To cut strips of a set width, the user of a tile saw moves a guide bar across the table and reads its distance from the blade at both ends. This part is what he reads, one at the front and one at the back.

It lies in a recess of the steel table, 14.6 mm wide and 0.6 mm deep, which runs from 124.3 mm on one side of the blade's plane to 201.3 mm on the other. The blade cuts a kerf 2.2 mm wide, centred on that plane, and the guide may stand on either side of it. Wet tile and grit slide across, so nothing may stand above the table. Widths up to 180 mm must be readable to a millimetre. With two on each saw, 40,000 are needed a year.

Grit would soon rub printed marks away, so the ticks are engraved 0.3 mm deep into a pale PET strip. A laser engraves them and cuts the outline in one setting. The back is self-adhesive.

The strip is 14 x 325 mm, 0.3 mm smaller than the recess all round, and at 0.5 mm thick it lies 0.1 mm below the table top.

What the user wants to know is the width of the piece that is left, not the distance to the blade's middle. So there are two zeros, 1.1 mm to either side of the plane, one at each face of the kerf. From them the scale runs 120 mm one way and to 199 mm the other.

Ticks are 0.15 mm wide and 3.5, 5.5 or 8 mm long for 1, 5 and 10 mm. All start near the same long edge. The same strip, laid the same way round, serves at both ends of the table.

With ticks alone, the user would have to count 18 long ones that all look alike to read 180 mm, and one miscounted would put the cut out by 10 mm. So centimetre figures 3 mm high are engraved with the ticks and to the same depth, 1 to 12 one way and 1 to 19 the other, midway in the 5.5 mm left free between the ends of the long ticks and the other long edge. They are made up of straight bars 0.4 mm wide, like a pocket calculator's, and stand upright to the user at the front of the saw when the strip is laid with its ticks' edge away from him.

The part in FreeCAD (millimetres):

```python
"""Rule. Self-adhesive millimetre rule with two zeros, a kerf apart. The ticks and their centimetre figures are engraved, not printed"""

import FreeCAD as App
import Part
from FreeCAD import Vector

RIM_T = 2.2
RULE_T = 0.5
RULE_W = 14
RULE_Y = (-124, 201)
RULE_CM = (12, 20)
RULE_ZERO = RIM_T / 2  # each side counts from its own face of the rim
RULE_STARTS = (-RULE_ZERO - 10 * RULE_CM[0], RULE_ZERO)
TICK_X, TICK_W, TICK_DEPTH, TICK_L = RULE_W / 2 - 0.5, 0.15, 0.3, {10: 8, 5: 5.5, 1: 3.5}
FIGURE_X, DIGIT_PITCH = (TICK_X - TICK_L[10] - RULE_W / 2) / 2, 2.4  # midway between the long ticks and the edge
# Digits 3 high, upright to a user at -x. For each size of bar: where it lies in the digit, and the digits that have it
DIGIT_BARS = {
    (0.4, 0.9): {(1.3, 0): "02356789", (0, 0): "2345689", (-1.3, 0): "0235689"},
    (1.4, 0.4): {(0.8, 0.75): "045689", (0.8, -0.75): "01234789", (-0.8, 0.75): "0268", (-0.8, -0.75): "013456789"},
}


def tick_length(mm):
    return next(length for step, length in TICK_L.items() if mm % step == 0)


def engraving(x, y, length, width):
    return Part.makeBox(length, width, TICK_DEPTH, Vector(x - length / 2, y - width / 2, RULE_T - TICK_DEPTH))


rule = Part.makeBox(RULE_W, RULE_Y[1] - RULE_Y[0], RULE_T, Vector(-RULE_W / 2, RULE_Y[0], 0))

ticks = [(start + mm, tick_length(mm)) for start, count in zip(RULE_STARTS, RULE_CM) for mm in range(10 * count)]
ticks.append((-RULE_ZERO, tick_length(0)))

engravings = [engraving(TICK_X - length / 2, y, length, TICK_W) for y, length in ticks]

# Centimetre figures at the long ticks, none at the zeros
figures = [(y, str(round((abs(y) - RULE_ZERO) / 10))) for y, tick in ticks if tick == TICK_L[10] and abs(y) > RULE_ZERO]
digits = [(y + DIGIT_PITCH * ((len(figure) - 1) / 2 - n), digit) for y, figure in figures for n, digit in enumerate(figure)]

for size, bars in DIGIT_BARS.items():
    for (dx, dy), having in bars.items():
        engravings += [engraving(FIGURE_X + dx, y + dy, *size) for y, digit in digits if digit in having]

result = rule.cut(Part.makeCompound(engravings))
Part.show(result)
```
